- One of two runners of the wheeled stand under a mobile belt conveyor. It carries an upright and two castors.
- Datum: mid-length, centre line, underside.
- Castors: M10 x 25 stems 440 mm either way, 38 mm seats, a 2 mm ring between seat and runner. The wheels swivel freely and touch the floor 26 mm off the stem.
- Upright: stands on top at mid-length, with M8 threads at ±21 mm on the centre line. The screws come from below through steel sleeves, 16 mm outside, as long as the runner is high.
- Between the sleeves a gas spring's 20 mm foot presses down with 560 N.
- A cross tube, 50 mm wide and 35 high, butts on the inner side at mid-length.
- On uneven floor the loaded machine, 156 kg, rests on two castors: 765 N each.
- The stand may cover 1.2 m lengthwise.
- Dry, dusty halls; 600 a year.

The runner is a beam loaded at its ends, so I saw it from 50 x 35 x 2 mm S235 tube, drill it, and powder coat it after welding. With the wheel turned outward, 765 N x 445 mm gives 340 N m at the sleeve holes. The section there has about 2,600 mm³, so it sees 131 MPa, a little over half of yield.

At 930 mm it runs 25 mm past each castor's axis, which puts the whole 38 mm seat under metal. The 13 mm holes for M10 rivet nuts go through the lower wall only. The stem reaches 23 mm in, and the upper wall lies 33 mm up.

The two 16 mm holes pass through both walls for the sleeves. These take the upright's screw force, which would otherwise crush the hollow tube. They leave 26 mm of upper wall between them for the gas spring's foot.

The part in CadQuery (millimetres):

```python
"""Foot."""

import cadquery as cq

FOOT_L, FOOT_W, FOOT_H, FOOT_WALL = 930, 50, 35, 2
CASTOR_X = 440
POST_PORT_X = 21
SLEEVE_D = 16
SIDES = (-1, 1)  # both ways along the runner from mid-length


def stand_tube(length):
    bore = (
        cq.Workplane("XY", origin=(0, 0, FOOT_WALL))
        .box(length, FOOT_W - 2 * FOOT_WALL, FOOT_H - 2 * FOOT_WALL, centered=(True, True, False))
        .edges("|X")
        .fillet(0.5)
    )
    return (
        cq.Workplane("XY")
        .box(length, FOOT_W, FOOT_H, centered=(True, True, False))
        .edges("|X")
        .fillet(FOOT_WALL + 0.5)
        .cut(bore)
    )


ports = [(s * POST_PORT_X, 0) for s in SIDES]
castors = (
    cq.Workplane("XY")
    .pushPoints([(s * CASTOR_X, 0) for s in SIDES])
    .circle(13 / 2)
    .extrude(FOOT_WALL)
)  # M10 rivet nuts
sleeves = cq.Workplane("XY").pushPoints(ports).circle(SLEEVE_D / 2).extrude(FOOT_H)

result = stand_tube(FOOT_L).cut(castors).cut(sleeves)
```
